Four electrical pins pass through the plastic floor of an underwater pod: two for charging, at 12.6 V and 1 A, and two that sense whether there is water outside. One design should do for all, at 200,000 a year.

The charger's plug takes 2.5 mm pins and needs 7 mm of free length in its port. Take the port's inner end as datum: the plastic can be built up to 6.7 mm behind it. The sensing pins must stand 2 mm out of the floor, and there the plastic can be up to 11.7 mm deep. The pins are moulded into the floor. Inside, a lead is welded to each, which needs 3 mm of bare metal. Water presses with 25 kPa, and the owner pushes the plug on by hand. Chlorinated water wets the outer ends all season.

316 stands up to chlorinated water without a plating that the plug would wear off. At this number the pin is headed from wire, which wastes almost nothing.

The plug fixes the diameter at 2.5 mm. A collar, 4.2 mm across and 1.2 mm thick, is buried in the plastic, so the pin can't be pushed in or pulled out. It also lengthens the path that water would have to creep along.

Below the collar the pin is 10.5 mm long. In the port, 7 mm are free and 3.5 mm buried; as a sensor, 2 mm are free and 8.5 mm buried. Above the collar come 2 mm of covered shank and a 3 mm tail for the weld, 16.7 mm in all.

The outer end is chamfered to lead into the plug. Water pushes with only 0.12 N (25 kPa on 4.9 mm²).

The part in FreeCAD (millimetres):

```python
"""Contact pin. Its collar is buried in the pod's floor; the lead is welded to its tail.
z points into the pod, from the collar's outer face; the port's inner end lies at z = -3.5, and the floor's outside at a sensing pin at z = -8.5."""

import FreeCAD as App
import Part
from FreeCAD import Vector

PIN_D, PIN_L, PIN_COLLAR, PIN_COLLAR_T, PIN_COVER, PIN_TAIL = 2.5, 10.5, 4.2, 1.2, 2, 3
PIN_BOSS = PIN_COLLAR_T + PIN_COVER


def turned(*corners):
    """A section (r, z) revolved about z."""
    points = [Vector(r, 0, z) for r, z in corners]
    face = Part.Face(Part.makePolygon(points + points[:1]))
    return face.revolve(Vector(0, 0, 0), Vector(0, 0, 1), 360)


def pin_section():
    r, collar, end = PIN_D / 2, PIN_COLLAR / 2, PIN_BOSS + PIN_TAIL
    return [(0, -PIN_L), (r - 0.3, -PIN_L), (r, 0.5 - PIN_L), (r, 0), (collar, 0), (collar, PIN_COLLAR_T), (r, PIN_COLLAR_T), (r, end), (0, end)]


result = turned(*pin_section())
Part.show(result)
```
